Design the clockwise propeller, seen from above, for a geared toy quadcopter. Heights are from the shoulder it sits on.

- Thrust 0.39 N at 5,500 rpm and 0.6 N at 6,700 rpm, for at most 4 and 6 mN m.
- The neighbouring rotor axis is 132 mm away and carries a propeller of the same diameter.
- A fixed motor tower reaches 17.9 mm out from the axis, top at −6.5 mm.
- Drive: 4 mm spigot, 4.5 mm high, with flats 3.1 mm apart; 1.4 mm screw down its middle, head 2.7 mm across.
- A decorative cap covers the screw: 8.8 mm across, foot at +5 mm, bore 6.3 mm. The propeller must centre it and carry a 4.5 x 1 mm O-ring that grips it with 20% squeeze.
- It will strike walls and furniture, and should bend rather than shatter.
- 120,000 a year.

Less power is needed with a larger disc, so I use nearly all the room: 126 mm, which leaves 6 mm between neighbouring tips. Two blades keep the moulding simple. They are widest at 19 mm radius, with about 21 mm of chord at 22° to the disc, and flatten to about 10° near the tip. The thrust is still to be tested.

PP bends when it strikes something. Thickness falls from 1.7 mm near the hub to 0.9 mm near the tip, and the edges keep a 0.6 mm land so that they fill and aren't sharp. The lowest edge clears the tower by about 3 mm.

The hub's socket is 0.1 mm larger than the spigot across both round and flats. On top, a 6.2 mm step centres the cap, and a 4.7 mm spigot leaves 0.8 mm for the 1 mm O-ring. The screw head sinks into that spigot. The mould parts along the twisted blades.

CAD program (CadQuery, mm):

```python
"""Propeller A. Two blades on a hub that two flats drive; sense 1 turns anticlockwise. The white tips are print. The shoulder it sits on is at z = 45.5."""

import math
import cadquery as cq

DRAFT = 1.0
CLEAR = {1.4: 1.6, 1.7: 1.9, 2: 2.3}
KEY_D = 4
KEY_FLATS = 3.1
KEY_H = 4.5
HUB_D, HUB_Z, HUB_H = 8.8, 45.5, 5
SPIGOT_D = 4.7
SPIGOT_H = 2.8
SPINNER_BORE = 6.3
SPINNER_STEP = 1
BLADE = [(2, 3.4, 49.7, -3, 46.8, 1.9), (7.5, 5.2, 50, -4, 46.1, 1.7), (19, 8.8, 50.2, -10.6, 42.4, 1.3), (40, 6.9, 48.9, -7.7, 44.3, 1),
         (60.5, 5, 47.7, -5, 46, 0.9), (62.2, 4.4, 47.5, -4.4, 46.1, 0.9), (63, 2.9, 47.3, -2.9, 46.3, 0.85)]
BLADE_LAND, BLADE_CAMBER = 0.6, 0.05


def tan(angle):
    return math.tan(math.radians(angle))


def turned(points):
    """A round body about z from its (radius, z) outline."""
    return cq.Workplane("XZ").polyline(points).close().revolve(360, (0, 0), (0, 1))


def blade_section(sense, x, ly, lz, ty, tz, thick):
    """A cambered section with a small land at each edge."""
    nose, tail, land = cq.Vector(x, sense * ly, lz), cq.Vector(x, sense * ty, tz), cq.Vector(0, 0, BLADE_LAND / 2)
    mid = nose + (tail - nose) * 0.4 + cq.Vector(0, 0, BLADE_CAMBER * (ly - ty))
    faces = [cq.Edge.makeSpline([nose + land * s, mid + cq.Vector(0, 0, s * thick / 2), tail + land * s], parameters=[0, 0.4, 1]) for s in (1, -1)]
    return cq.Wire.assembleEdges([faces[0], cq.Edge.makeLine(tail + land, tail - land), faces[1], cq.Edge.makeLine(nose - land, nose + land)])


def drive_key(more=0.0):
    """The spigot with two flats that turns the propeller."""
    base = cq.Workplane("XY", origin=(0, 0, HUB_Z))
    flats = base.rect(8, KEY_FLATS + 2 * more).extrude(KEY_H, taper=0.6)
    return base.circle(KEY_D / 2 + more).extrude(KEY_H, taper=0.6).intersect(flats)


sense = -1

hub_r = (HUB_D + 0.1) / 2
hub_end_r = hub_r - HUB_H / 2 * tan(DRAFT)
hub_top = HUB_Z + HUB_H
spinner_r = (SPINNER_BORE - 0.1) / 2
top = hub_top + SPIGOT_H

hub = turned([
    (0, HUB_Z),
    (hub_end_r, HUB_Z),
    (hub_r, HUB_Z + HUB_H / 2),
    (hub_end_r, hub_top),
    (spinner_r, hub_top),  # centres the spinner
    (spinner_r, hub_top + SPINNER_STEP),
    (SPIGOT_D / 2, hub_top + SPINNER_STEP),  # carries its O-ring
    (SPIGOT_D / 2, top),
    (0, top),
])

blade = cq.Workplane(obj=cq.Solid.makeLoft([blade_section(sense, *row) for row in BLADE], True))

bore_r = CLEAR[1.4] / 2
recess_z = HUB_Z + KEY_H + 1.2
bore = turned([
    (0, HUB_Z),
    (bore_r, HUB_Z),
    (bore_r, recess_z),
    (3.1 / 2 - (top - recess_z) * tan(DRAFT), recess_z),
    (3.1 / 2, top),
    (0, top),
])

result = (
    hub
    .union(blade)
    .union(blade.rotate((0, 0, 0), (0, 0, 1), 180))
    .cut(bore)
    .cut(drive_key(0.05))
)
```
